This link joins a robot fish's hull to its tail fin. Datum: front joint axis, x aft, z up.

- Front servo horn: 10 mm hub, z 15.8 to 20.3; arm 6 mm wide, reaching 18 mm, tapped at 15.
- Below, a 3 mm pivot pin with an M4 thread and nut enters a bush whose flange ends at z −20.2.
- Hull: slots at z 10 to 26.5 and −35 to −19.5; round cheeks of radius 28 between them. A stop track above the lower slot, radius 11.7 to 18.3, runs from 58° left to 40° right of aft, for ±40° of swing. Ahead of the upper arm two plugs end at x −9.7.
- Rear servo: shaft at x 48, case x 40.5 to 70, 14 mm wide, base z −17, ears at z 0. A 7 mm bush sits under its shaft. Its lead, 3.4 mm thick in its braid, and 9.6 mm plug must pass forward. Its front ear is screwed to a separate T-shaped block, 12 mm wide at z −7 to −2 and 5.5 mm above, which slides in through the web.
- The fin's arms turn about x 48 at radius 10.5, above z 14.5 and below −20.5.
- Foam, 26 x 16 x 3 mm, each side of the servo.
- Knock 3.5 N m. Under water; 60 yearly.

A fork and a servo sleeve in one piece avoid a joint in the load path. With this many pockets it has to be printed: PA12, built on its side so that arms and web lie in the layers. Both pivots are reamed in one jig.

The arms are 8 mm thick. The upper one holds the horn in a channel with 0.1 mm of play each side, so flanks rather than screws take the torque. Behind the horn it is 19 mm wide: 3,500/(8 × 19²/6) = 7 MPa. A lug on the lower arm meets the stop at 15 mm radius with 233 N. Over 23.6 mm² that is 10 MPa in shear. The hull meets only the lug's upper 2 mm, so its root also bends: 233 × 2/(5 × 4.7²/6) = 25 MPa, about half of what PA12 stands.

The web starts at x = 29, 1 mm clear of the cheeks. A 10.2 mm window lets the plug through. The lead then lies in an open, flared groove. The web beside its well twists in a knock and must be tested. The sleeve is 23 mm wide, which leaves 1.3 mm outside the foam.

CAD program (build123d, mm):

```python
"""Middle link. The fork on the front servo, in one piece with the sleeve for the rear one."""

from build123d import *

GAP = 0.3                      # play round printed seats
CUT = Mode.SUBTRACT
PLUG_D = 9.6
FLOAT_R = 2
TAIL_FLOAT = (26, 16, 3)                   # one on each side of the rear servo
LINK_L = 48
ARM_TOP, ARM_BOTTOM, ARM_T, PADDLE_R = 22.5, -28.5, 8, 10.5
STOP_R = (12.5, 17.5)
STOP_ANGLE = 18
STOP_H = 3
PADDLE_NOSE = 8.5                          # of the fork's upper arm, which swings past the two plugs ahead of it
SERVO_X, SERVO_W, SERVO_Z = (-7.5, 22), 14, (-17, 5, 9.5, 15.5, 19)        # base, shoulder, gear cover, neck, top of the spline
SERVO_R, NECK_D, SERVO_PLAY = 1.5, 13.6, 0.2
EAR_L, EAR_W, EAR_Z, EAR_T, EAR_PILOT, EAR_SCREW_L = 5.25, 12, 0, 2, 1.7, 8
EAR_HOLES = (SERVO_X[0] - 2.75, SERVO_X[1] + 2.75)
BOOT = (3, 5.5, 5)
LEAD_Z = -12
EAR_BLOCK = (12, -7, -2)                   # width, underside and shoulder of the nut block under the rear servo's front ear
HORN_D, HORN_Z, HORN_ARM, HORN_SCREW_X, HORN_PLAY = 10, (15.8, 20.3), (18, 6, 2.5), 15, 0.1      # stock arm: reach, width, thickness
HORN_CLEAR, HORN_SINK_D = 2.7, 5.7
FLOOR_Z = -19                              # underside of the servo's seat
BUSH_SEAT_D = 7
PIN_HEAD_D = 5.5
PIN_SINK = 2
PIN_HOLE = 4.1
PIN_NUT_AF = 7
PIN_NUT_Z = -23.8
FORK_W, FORK_WEB, FORK_STEP = 19, (29, 40.5), 13
SLEEVE_X, SLEEVE_W, SLEEVE_TOP = (-10, 29), 23, 3  # x from the rear servo's shaft
BRAID_D = 3.4
ARM_TIE = (24, 0, -23.3)
ARM_TIE_ANGLE = 20
TIE_W = 2.5
TIE_T = 1
TIE_HEAD = (4.5, 3.7, 3.3)
TIE_BRIDGE = 2.3
FLARE_R, FLARE_THROAT, FLARE_FLANK = 14, 3, [(0, 5.5), (-12, 2)]    # the flare's radius, its start ahead of the tie, and its flank round the idler nut
WELL_X, PLUG_WAY = 33, PLUG_D + 2 * GAP    # where the lead comes down in the web; width of the window that its plug passes


def block(x0, x1, y0, y1, z0, z1, mode=Mode.ADD):
    with Locations(((x0 + x1) / 2, (y0 + y1) / 2, (z0 + z1) / 2)):
        Box(abs(x1 - x0), abs(y1 - y0), abs(z1 - z0), mode=mode)


def rod(start, way, d, length, mode=Mode.ADD):
    with Locations(Plane(start, z_dir=way)):
        Cylinder(d / 2, length, align=(Align.CENTER, Align.CENTER, Align.MIN), mode=mode)


def lead_in(mouth, way, d, size=0.4):
    """A 45 degree chamfer at the mouth of a bore that runs along way."""
    with Locations(Plane(mouth, z_dir=way)):
        Cone(d / 2 + size, d / 2 - 0.2, size + 0.2, align=(Align.CENTER, Align.CENTER, Align.MIN), mode=CUT)


def hexagon(plane, af):
    with BuildSketch(plane) as sketch:
        RegularPolygon(af / 2, 6, major_radius=False)
    return sketch.sketch


def outline(plane, points):
    with BuildSketch(plane) as sketch:
        with BuildLine():
            Polyline(*points, close=True)
        make_face()
    return sketch.sketch


def rounded(plane, x0, x1, y0, y1, radius):
    with BuildSketch(plane) as sketch:
        with Locations(((x0 + x1) / 2, (y0 + y1) / 2)):
            RectangleRounded(x1 - x0, y1 - y0, radius)
    return sketch.sketch


def stop_sector(swing=0, play=0):
    """The front joint's stop lug, left of the lead's groove; with a swing to each side, its track."""
    with BuildPart() as sector:
        with BuildSketch(Plane.XZ.rotated((0, 0, -STOP_ANGLE - swing))):
            with Locations((STOP_R[0] - play, ARM_BOTTOM + ARM_T)):
                Rectangle(STOP_R[1] - STOP_R[0] + 2 * play, STOP_H + play, align=Align.MIN)
        revolve(axis=Axis.Z, revolution_arc=STOP_ANGLE + 2 * swing)
    return sector.part


def level(z):
    return Plane.XY.offset(z)


def side(y):
    """The plane at y with sketch axes x and z; its normal points to the left."""
    return Plane.XZ.offset(-y)


UP = (0, 0, 1)
AFT = (1, 0, 0)
LEFT = (0, -1, 0)
ON_ARM = Pos(*ARM_TIE) * Rot(Z=-ARM_TIE_ANGLE)


def servo_seat(at):
    """Cuts the pocket for a servo whose output stands at x = at: case, ears, screw pilots and the idler bush's seat"""
    x0, x1, half = at + SERVO_X[0] - SERVO_PLAY, at + SERVO_X[1] + SERVO_PLAY, SERVO_W / 2 + SERVO_PLAY
    block(x0, x1, -half, half, SERVO_Z[0], ARM_TOP, CUT)
    block(x0 - EAR_L, x1 + EAR_L, -EAR_W / 2 - SERVO_PLAY, EAR_W / 2 + SERVO_PLAY, EAR_Z, ARM_TOP, CUT)
    with Locations(*[(at + x, 0, EAR_Z) for x in EAR_HOLES]):
        Cylinder(EAR_PILOT / 2, EAR_SCREW_L - EAR_T + 1, align=(Align.CENTER, Align.CENTER, Align.MAX), mode=CUT)
    rod((at, 0, FLOOR_Z), UP, BUSH_SEAT_D, SERVO_Z[0] - FLOOR_Z, CUT)
    lead_in((at, 0, FLOOR_Z), UP, BUSH_SEAT_D, 0.3)


def horn_seat():
    """Cuts the channel under an upper arm, into which servo and horn slide from the front. Its flanks take the horn's torque"""
    under = level(ARM_TOP - ARM_T)
    for reach, width, top in ((NECK_D / 2 + GAP, NECK_D + 2 * GAP, HORN_Z[0]), (HORN_D / 2 + HORN_PLAY, HORN_D + 2 * HORN_PLAY, HORN_Z[1]),
                              (HORN_ARM[0] + HORN_PLAY, HORN_ARM[1] + 2 * HORN_PLAY, HORN_Z[1])):
        with BuildSketch(under) as channel:
            SlotOverall(40, width, align=(Align.MAX, Align.CENTER))
        extrude(Pos(reach, 0, 0) * channel.sketch, top - ARM_TOP + ARM_T, dir=UP, mode=CUT)
    flare = HORN_D / 2 + 2.5
    extrude(outline(under, [(-PADDLE_R, flare), (-PADDLE_R, -flare), (flare - PADDLE_R, 0)]), HORN_Z[1] - ARM_TOP + ARM_T, dir=UP, mode=CUT)
    with Locations((HORN_SCREW_X, 0, ARM_TOP)):
        CounterSinkHole(HORN_CLEAR / 2, HORN_SINK_D / 2, ARM_T / 2, 90)


def idler_seat():
    """Cuts a lower arm's seat for the idler pin, which clamps the arm between its head and a captive M4 nut."""
    rod((0, 0, ARM_BOTTOM), UP, PIN_HOLE, ARM_T, CUT)
    rod((0, 0, ARM_BOTTOM), UP, PIN_HEAD_D + 0.5, PIN_SINK, CUT)
    lead_in((0, 0, ARM_BOTTOM), UP, PIN_HEAD_D + 0.5, 0.3)
    extrude(hexagon(level(PIN_NUT_Z), PIN_NUT_AF + 0.2), ARM_BOTTOM + ARM_T - PIN_NUT_Z, mode=CUT)


def paddle(z, step, step_w, nose=PADDLE_R):
    """The round, wider end of an arm."""
    with BuildSketch(level(z)) as sketch:
        with BuildLine():
            TangentArc((0, -PADDLE_R), (step, -step_w / 2), tangent=(1, 0))
            Line((step, -step_w / 2), (step, step_w / 2))
            TangentArc((0, PADDLE_R), (step, step_w / 2), tangent=(1, 0))
            Line((0, PADDLE_R), (0, -PADDLE_R))
        make_face()
        with BuildSketch(mode=Mode.PRIVATE) as front:
            Ellipse(nose, PADDLE_R) if nose < PADDLE_R else Circle(PADDLE_R)
            split(bisect_by=Plane.YZ, keep=Keep.BOTTOM)
        add(front.sketch)
    return sketch.sketch


def fork_profile(width, front, web, lower_fillet):
    """Two arms and the web between them, seen from the side."""
    with BuildSketch(side(width / 2)) as sketch:
        with BuildLine():
            FilletPolyline((front, ARM_TOP), (web[1], ARM_TOP), (web[1], ARM_BOTTOM), (front, ARM_BOTTOM), radius=4.5)
            Line((front, ARM_BOTTOM), (front, ARM_BOTTOM + ARM_T))
            FilletPolyline((front, ARM_BOTTOM + ARM_T), (web[0], ARM_BOTTOM + ARM_T), (web[0], 0), radius=lower_fillet)
            FilletPolyline((web[0], 0), (web[0], ARM_TOP - ARM_T), (front, ARM_TOP - ARM_T), radius=3.5)
            Line((front, ARM_TOP - ARM_T), (front, ARM_TOP))
        make_face()
    return sketch.sketch


def ear_block_section(x, top, play=0):
    width, under, shoulder = EAR_BLOCK
    edge = [(width / 2 + play, under - play), (width / 2 + play, shoulder), (BOOT[1] / 2 + 2 * play, shoulder), (BOOT[1] / 2 + 2 * play, top)]
    return outline(Plane.YZ.offset(x), edge + [(-y, z) for y, z in reversed(edge)])


def lead_groove():
    """The moving lead's bed in the lower arm, as a cutter drawn from its tie. It is open above, so the lead is laid in with its plug on.
    Ahead of the tie its floor and both flanks curve away from the lead."""
    half, floor, bridge = BRAID_D / 2 + 0.2, -BRAID_D / 2, BRAID_D / 2 + TIE_BRIDGE
    top, slot = ARM_BOTTOM + ARM_T + 0.5 - ARM_TIE[2], TIE_W / 2 + GAP
    flank, edge, far = ([tuple((ON_ARM.inverse() * Pos(*at)).position)[:2] for at in points] for points in (
        FLARE_FLANK, [(x, FORK_W / 2 + 0.1) for x in (0, ARM_TIE[0])], [(x, FORK_W) for x in (ARM_TIE[0], FLARE_FLANK[1][0])]))
    with BuildPart() as groove:
        with BuildSketch(level(-FLARE_R)) as plan:
            with BuildLine():
                Polyline((-FLARE_THROAT, half), (8, half), (8, -half), (-FLARE_THROAT, -half))
                inner = TangentArc((-FLARE_THROAT, -half), flank[0], tangent=(-1, 0))
                TangentArc(*flank, tangent=inner % 1)
                outer = JernArc((-FLARE_THROAT, half), (-1, 0), FLARE_R, -90, mode=Mode.PRIVATE)
                horn = outer.intersect(Edge.make_line(*edge)).vertex()
                RadiusArc((-FLARE_THROAT, half), horn, FLARE_R)
                Polyline(horn, edge[1], *far, flank[1])
            make_face()
            fillet(plan.vertices().sort_by_distance(horn)[0], 0.8)
        extrude(amount=FLARE_R + top, dir=UP)
        with BuildSketch(side(0)):
            with Locations((-FLARE_THROAT, floor - FLARE_R)):
                Circle(FLARE_R)
                Rectangle(2 * FLARE_R, FLARE_R, align=Align.MIN)
        extrude(amount=FORK_W, both=True, mode=CUT)

        # The tie passes round a bridge under the lead, and its head lies in a pocket
        block(-slot, slot, -BRAID_D / 2 - TIE_T - GAP, BRAID_D / 2 + TIE_T + GAP, -FLARE_R, top)
        block(-slot, slot, -BRAID_D / 2, BRAID_D / 2, -bridge, floor, CUT)
        block(-TIE_HEAD[0] / 2 - GAP, TIE_HEAD[0] / 2 + GAP, -BRAID_D / 2 - TIE_HEAD[1] - GAP, 0, -1.2, top)
    return groove.part


with BuildPart() as link:
    extrude(fork_profile(FORK_W, FORK_STEP - 1, FORK_WEB, 0.8), FORK_W, dir=LEFT)
    fillet(link.faces().filter_by(Plane.XZ).edges().filter_by(lambda e: e.center().X > FORK_STEP), 0.6)
    for z, nose in ((ARM_BOTTOM, PADDLE_R), (ARM_TOP - ARM_T, PADDLE_NOSE)):
        extrude(paddle(z, FORK_STEP, 2 * PADDLE_R - 0.2, nose), ARM_T, dir=UP)
    rod((LINK_L, 0, ARM_BOTTOM), UP, 2 * PADDLE_R + 2.4, ARM_TOP - ARM_BOTTOM, CUT)       # room for the fin's arms
    with BuildSketch(level(FLOOR_Z)) as sleeve:
        with Locations((LINK_L + SLEEVE_X[0], 0)):
            Rectangle(SLEEVE_X[1] - SLEEVE_X[0], SLEEVE_W, align=(Align.MIN, Align.CENTER))
        fillet(sleeve.vertices().group_by(Axis.X)[-1], 4)
        fillet(sleeve.vertices().group_by(Axis.X)[0], 1.5)
    extrude(amount=SLEEVE_TOP - FLOOR_Z)
    block(FORK_WEB[0] + 3, FORK_WEB[1], -FORK_W / 2 + 1, FORK_W / 2 - 1, FLOOR_Z, SLEEVE_TOP)
    servo_seat(LINK_L)
    mouth = rounded(level(SLEEVE_TOP), LINK_L - 4, LINK_L + SERVO_X[1] + 0.7, -SERVO_W / 2 - 0.7, SERVO_W / 2 + 0.7, SERVO_R)
    extrude(mouth, -0.6, taper=45, mode=CUT)   # lead-in
    with BuildSketch(side(0)):                 # recesses for the tail floats
        with Locations((LINK_L + sum(SERVO_X) / 2, SERVO_Z[0] + TAIL_FLOAT[1] / 2 + 1)):
            RectangleRounded(TAIL_FLOAT[0] + GAP, TAIL_FLOAT[1] + GAP, FLOAT_R)
    extrude(amount=SERVO_W / 2 + SERVO_PLAY + TAIL_FLOAT[2], both=True, mode=CUT)
    horn_seat()
    with Locations((0, 0, ARM_TOP)):
        CounterSinkHole(HORN_CLEAR / 2, HORN_SINK_D / 2, ARM_T / 2, 90)
    idler_seat()

    # The rear servo's plug goes ahead of it, nut first and tipped, from the pocket through a window in the web; its boot follows down a well
    face, well = LINK_L + SERVO_X[0], BOOT[1] / 2 + GAP
    block(FORK_WEB[0] - 1, face + 1.5, -PLUG_WAY / 2, PLUG_WAY / 2, ARM_TIE[2] - BRAID_D / 2, EAR_BLOCK[1], CUT)
    block(WELL_X - 1.5, face, -well, well, LEAD_Z, SLEEVE_TOP + 8, CUT)
    extrude(ear_block_section(FORK_WEB[0], EAR_Z + GAP / 2, GAP / 2), face - FORK_WEB[0], dir=AFT, mode=CUT)
    add(ON_ARM * lead_groove(), mode=CUT)
    add(stop_sector())

result = link.part
```
